A battery mower drives onto its station's arm to charge. Behind the opening in its nose, this part carries two spring contacts and shields them. Datum: the machine's centre plane and the ground; mm.
- The arm is 42 wide over its side contacts and 20 high, centred at z 220. It enters level from the front.
- Two bronze contacts, each held by an M3 screw at x ±12, z 220, inside a 5 mm metal sleeve that carries the current. They are 0.6 thick and reach 27.8 forward of their seat. Their outer faces stand at x ±21, so the arm springs each out by 0.6, and flare to ±23.3.
- Support: an upright steel tab, 2 thick, x ±26, z 244 to 270, with holes for 2.9 screws at x ±7 and ±19, z 252.
- 29.4 V, 3.7 A. Wet grass and rain get in.
- Yearly need: 1,500.

The part insulates live contacts and may get hot if one of them corrodes, so I choose glass-filled nylon of a V0 grade. It is moulded in a simple mould that opens along the arm's path.

A hood 56 wide and 31 deep surrounds the contacts and ends 0.7 in front of their tips. Its inside is about 51 wide, which leaves 2.3 beside each flared tip for springing. It has a roof and two sides but no floor, so water and grass fall out.

The back wall is 2.5 thick. The metal sleeves sit in its 5 mm holes and take the screws' clamping force; plastic under the screws would creep and loosen the joint. A tab rises from the roof to z 258 and takes four screws from the front.

CAD program (FreeCAD, mm):

```python
"""Contact cover. Hood behind the mouth that takes the station's arm; the origin lies on its back, at the floor's height."""

import math
import FreeCAD as App
import Part
from FreeCAD import Vector

CORE_DRAFT = 0.6
HOOD_X, HOOD_Z, HOOD_L, HOOD_WALL = 28, (204, 239), 31, 2.5
HOOD_SCREWS = [(x, 252) for x in (-19, -7, 7, 19)]
CONTACT_Z = 220
CONTACT_SCREW_X = 12
CONTACT_SLEEVE_D = 5
SIDES = (1, -1)


def outline(half, level, inset=0):
    """A symmetric wire through the low and high corners (x, z, radius) of its +x half."""
    (low_x, low_z, low_radius), (high_x, high_z, high_radius) = half
    corners = [
        (1, -1, low_x, low_z, low_radius),
        (1, 1, high_x, high_z, high_radius),
        (-1, 1, high_x, high_z, high_radius),
        (-1, -1, low_x, low_z, low_radius),
    ]
    bends = []
    for side, end, x, z, radius in corners:
        u, v = side * (x - inset), z - end * inset
        r = radius - inset if radius else 0
        k = r * (1 - math.sqrt(0.5))
        flat = Vector(u - side * r, -level, v)
        upright = Vector(u, -level, v - end * r)
        middle = Vector(u - side * k, -level, v - end * k)
        start, stop = (flat, upright) if side * end < 0 else (upright, flat)
        bends.append((start, middle, stop, r))

    edges = []
    for (start, middle, stop, r), following in zip(bends, bends[1:] + bends[:1]):
        if r:
            edges.append(Part.Arc(start, middle, stop).toShape())
        edges.append(Part.LineSegment(stop, following[0]).toShape())
    return Part.Wire(edges)


def slab(half, start, end, taper=0):
    """A solid from one level to another; a taper narrows it on the way."""
    if taper:
        inset = abs(end - start) * math.tan(math.radians(taper))
        return Part.makeLoft([outline(half, start), outline(half, end, inset)], True, True)
    return Part.Face(outline(half, start)).extrude(Vector(0, start - end, 0))


def holes(spots, diameter, start, end):
    """Round cutters at the spots (x, z), from one level to another."""
    return [Part.makeCylinder(diameter / 2, end - start, Vector(x, -start, z), Vector(0, -1, 0)) for x, z in spots]


# Outlines lie in (x, z), levels count toward the nose (-y)
low, high = HOOD_Z
hood = slab([(HOOD_X, low, 4), (HOOD_X, high, 4)], 0, HOOD_L, taper=CORE_DRAFT)
hood = hood.cut(slab([(HOOD_X - 2.4, low - 5, 0), (HOOD_X - 2.4, high - 2.4, 2)], HOOD_L, HOOD_WALL, taper=CORE_DRAFT))
hood = hood.fuse(slab([(HOOD_X - 4, high - 2, 0), (HOOD_X - 4, high + 19, 3)], 0, HOOD_WALL)).removeSplitter()
hood = hood.cut(holes(HOOD_SCREWS, 3.3, 0, HOOD_WALL))
hood = hood.cut(holes([(side * CONTACT_SCREW_X, CONTACT_Z) for side in SIDES], CONTACT_SLEEVE_D, 0, HOOD_WALL))

result = hood
Part.show(result)
```
